Under a motor's power socket, six contact pins and their leads must be held in place until the socket closes over them. Datum: socket centre on the housing face; x along the motor, y across.

- Pin feet: 2.8 mm round, 3 mm high. Phases at (0, -5.3), (0, -0.7), (0, 3.9); brake at (±2.7, 9.6); earth at (0, -9.9), 1.1 mm higher.
- Phase and brake feet stand 0.8 mm above the face.
- Phase leads (1.4 mm) and brake leads (0.9 mm) rise through a window of 6.6 x 18.5 mm at (10.7, 1.75). Steel lies 2.5 mm below it.
- Room: x up to 14 (9.7 where y is beyond ±11.2), y ±12.6, height 4.9 mm. The socket reaches down into it: to 3.8 mm above the face over each phase pin (3.3 mm round) and over the brake pins (x ±4.4, y 7.2 to 11.2), and to 1.8 mm with an insulating rib between phases and brake (x -5 to 6, y 6.9 to 7.9). The earth lead lies before x -3.5 where y is under 5.5.
- Keep 220 V phases from each other, the housing and the 24 V brake.
- Pins, with leads attached, are laid in from above. 110 °C; 100,000 a year.

Everything goes in from above, so the carrier is an open tray, moulded in PBT-GF30 for insulation and heat.

Its floor is 1.6 mm thick. Each phase and brake foot sits in a round recess that leaves 0.8 mm of plastic between it and the housing. A raised pad lifts the earth pin by its 1.1 mm.

Walls 1 mm thick and up to 4.8 mm high part the phases into lanes 3.6 mm wide. Another wall runs between phases and brake, from the front of the lanes to the far side of the window. It also splits the window in two, so 220 V and 24 V leads never share an opening.

Across the lanes stands a low wall with 1.25 mm slots. They hold the phase leads by their insulation while the operator works. A slot of 1.4 mm, just as wide as the lead, would guide it without gripping it; these squeeze it by 0.15 mm.

A collar with a 0.8 mm wall reaches 2.2 mm into the window. It locates the carrier, covers the window's outer edge and stays 0.3 mm off the steel.

The part in build123d (millimetres):

```python
"""Pin carrier. Lies on the housing and lines its window. Pins and leads are laid in from above, each phase in a lane of its own."""

from build123d import *

DRAFT = 1
PHASE_LEAD_D = 1.4
PIN_PITCH = 4.6
POWER_PINS = [(0, PIN_PITCH * k - 9.9) for k in range(4)] + [(2.7, 9.6), (-2.7, 9.6)]  # PE, U, V, W, brake
PIN_FOOT = (2.8, 3)
PIN_SEAT = 0.8
EARTH_AHEAD = 1.1
PIN_TURNS = (180, 0, 0, 0, 0, 40)
POWER_WINDOW_AT, POWER_WINDOW = (10.7, 1.75), (6.6, 18.5, 2.6)  # over the rear end turns
CARRIER_FLOOR, CARRIER_H, CARRIER_WALL, CARRIER_COLLAR, CARRIER_PLAY = 1.6, 4.8, 1, (0.8, 2.2), 0.1
PHASE_FIELD, BRAKE_FIELD = ((-3.3, 13.9), (-8.1, 11.1)), ((-5, 9.4), (5.7, 12.4))
GRIP_AT, GRIP_H, GRIP_SQUEEZE = 5, 3.6, 0.15
BASE = (Align.CENTER, Align.CENTER, Align.MIN)


def level(z):
    return Plane.XY.offset(z)


def rounded(size, z=0, less=0):
    with BuildSketch(level(z)) as sketch:
        RectangleRounded(size[0] - 2 * less, size[1] - 2 * less, max(size[2] - less, 0.4))
    return sketch.sketch


def field(spans, z=0, r=0):
    """A rectangle between two values of x and two of y."""
    (x0, x1), (y0, y1) = spans
    with BuildSketch(level(z)) as sketch:
        with Locations(((x0 + x1) / 2, (y0 + y1) / 2)):
            Rectangle(x1 - x0, y1 - y0)
        if r:
            fillet(sketch.vertices(), r)
    return sketch.sketch


POWER_PIN_PLACES = [Pos(*p, PIN_SEAT + EARTH_AHEAD * (k == 0)) * Rot(0, 0, turn) for k, (p, turn) in enumerate(zip(POWER_PINS, PIN_TURNS))]  # on the carrier

(front, rear), (low, _) = PHASE_FIELD
parting, half, (collar, depth) = BRAKE_FIELD[1][0], CARRIER_WALL / 2, CARRIER_COLLAR
lanes_end, phases = POWER_WINDOW_AT[0] - POWER_WINDOW[0] / 2, [v for _, v in POWER_PINS[1:4]]
walls = [field(((front, front + CARRIER_WALL), (low, parting + CARRIER_WALL))), field(((front, rear), (parting, parting + CARRIER_WALL))),
         *[field(((front, lanes_end), (v - PIN_PITCH / 2 - half, v - PIN_PITCH / 2 + half))) for v in phases]]
grip = field(((GRIP_AT - half, GRIP_AT + half), (low + half, parting + half)))
window = rounded(POWER_WINDOW, 0, CARRIER_PLAY), rounded(POWER_WINDOW, 0, CARRIER_PLAY + collar)
with BuildSketch() as openings:  # one for the phases, one for the brake's leads
    with Locations(POWER_WINDOW_AT):
        add(window[1])
    add(walls[1], mode=Mode.SUBTRACT)
with BuildPart() as carrier:
    for spans in (PHASE_FIELD, BRAKE_FIELD):
        extrude(field(spans, r=0.7 * half), CARRIER_FLOOR)
    with Locations(POWER_PINS[0]):
        Cylinder(PIN_FOOT[0] / 2 + CARRIER_WALL, CARRIER_FLOOR + EARTH_AHEAD, align=BASE)
    with BuildSketch():
        with Locations(POWER_WINDOW_AT):
            add(window[0])
    extrude(amount=-depth)
    chamfer(carrier.edges().group_by(Axis.Z)[0], 0.3)
    with BuildSketch(level(CARRIER_FLOOR)):
        add(walls)
    extrude(amount=CARRIER_H - CARRIER_FLOOR, taper=DRAFT / 2)
    with BuildSketch(level(CARRIER_FLOOR)):  # slots that grip the phase leads' insulation, narrower than the lead
        add(grip)
        with Locations(*[(GRIP_AT, v) for v in phases]):
            Rectangle(2 * CARRIER_WALL, PHASE_LEAD_D - GRIP_SQUEEZE, mode=Mode.SUBTRACT)
    extrude(amount=GRIP_H - CARRIER_FLOOR)
    extrude(openings.sketch, CARRIER_H, both=True, mode=Mode.SUBTRACT)
    with Locations(*POWER_PIN_PLACES):
        Cylinder(PIN_FOOT[0] / 2 + 0.03, PIN_FOOT[1], align=BASE, mode=Mode.SUBTRACT)

result = carrier.part
```
